Background: a joystick hangs below the steel top plate of a game controller. This piece joins the two.

Requirements:
- Above: the flat underside of a 1.2 mm galvanised steel plate, which must show no fastener on its upper face.
- Below: the joystick's 95 x 53 mm plate, its upper face 6.8 mm under the top plate. Four M4 x 8 screws, 84 x 40 mm apart, come up from below through 2 mm of plate and washer. Nobody can hold a nut from above.
- On the joystick's plate, four screw heads 5.5 mm across stand on a 22 mm radius, and the stick passes through the middle.
- Everything must hang within a 104 x 104 mm window, centred on the stick.
- Load: 150 N sideways, 47.5 mm above the joystick plate's upper face.
- Players change the joystick now and then.
- 20,000 a year.

Two parallel faces 6.8 mm apart, joined stiffly and cheaply: that is a hat section. I press it from 1.2 mm galvanised steel in a progressive die, the same metal as the plate above, so it can be spot-welded with nothing showing on top.

The piece is 100 x 100 mm, 2 mm clear of the window on each side. The web is 68 mm wide over the walls, so the 53 mm joystick plate lies on its flat part. Inside bend radii are one thickness. Each flange has 14.8 mm of flat for the electrodes. Sideways load gives 150 x 40.7 = 6,100 N mm at the flanges, whose middles are 85 mm apart, so about 72 N pulls at one flange.

Four 5.4 mm holes take self-clinching M4 nuts, set from above so that the screws draw them into the sheet. The screws end 0.8 mm below the top plate.

A 52 mm round window clears the screw heads, which reach 24.75 mm from the centre.

The part in CadQuery (millimetres):

```python
"""Lever bracket. A hat section, pierced for four clinch nuts; origin under its web."""

import cadquery as cq

CASE_H = 54
PANEL_T = 1.5
SUPPORT_T = 1.2
PAD_T = 2
BASE = PAD_T
TOP = BASE + CASE_H
DECK = TOP - PANEL_T - SUPPORT_T
PIVOT_DEPTH = 7
MOUNT_T = 1.5
MOUNT_HOLES = (40, 84)
MOUNT_Z = -4
BRACKET_SIZE, BRACKET_WEB, BRACKET_T, BRACKET_WINDOW = (100, 100), 68, 1.2, 52
CLINCH_HOLE = 5.4
PIVOT_Z = TOP - PIVOT_DEPTH
BRACKET_H = DECK - PIVOT_Z - MOUNT_Z - MOUNT_T

end, wall = BRACKET_SIZE[0] / 2, BRACKET_WEB / 2

bracket = (
    cq.Workplane("XZ")
    .polyline([
        (-end, BRACKET_H),
        (-wall + BRACKET_T, BRACKET_H),
        (-wall + BRACKET_T, BRACKET_T),
        (wall - BRACKET_T, BRACKET_T),
        (wall - BRACKET_T, BRACKET_H),
        (end, BRACKET_H),
        (end, BRACKET_H - BRACKET_T),
        (wall, BRACKET_H - BRACKET_T),
        (wall, 0),
        (-wall, 0),
        (-wall, BRACKET_H - BRACKET_T),
        (-end, BRACKET_H - BRACKET_T),
    ])
    .close()
    .extrude(BRACKET_SIZE[1] / 2, both=True)
)

# Bends: inside radius, then outside radius
bracket = bracket.edges("|Y").edges("not(<Z or >Z or <X or >X)").fillet(BRACKET_T)
bracket = bracket.edges("|Y").edges("(<Z or >Z) exc (<X or >X)").fillet(2 * BRACKET_T)

# Window and clinch nut holes
bracket = (
    bracket.copyWorkplane(cq.Workplane("XY", origin=(0, 0, BRACKET_H)))
    .hole(BRACKET_WINDOW)
    .rarray(*MOUNT_HOLES, 2, 2)
    .hole(CLINCH_HOLE)
)

result = bracket
```
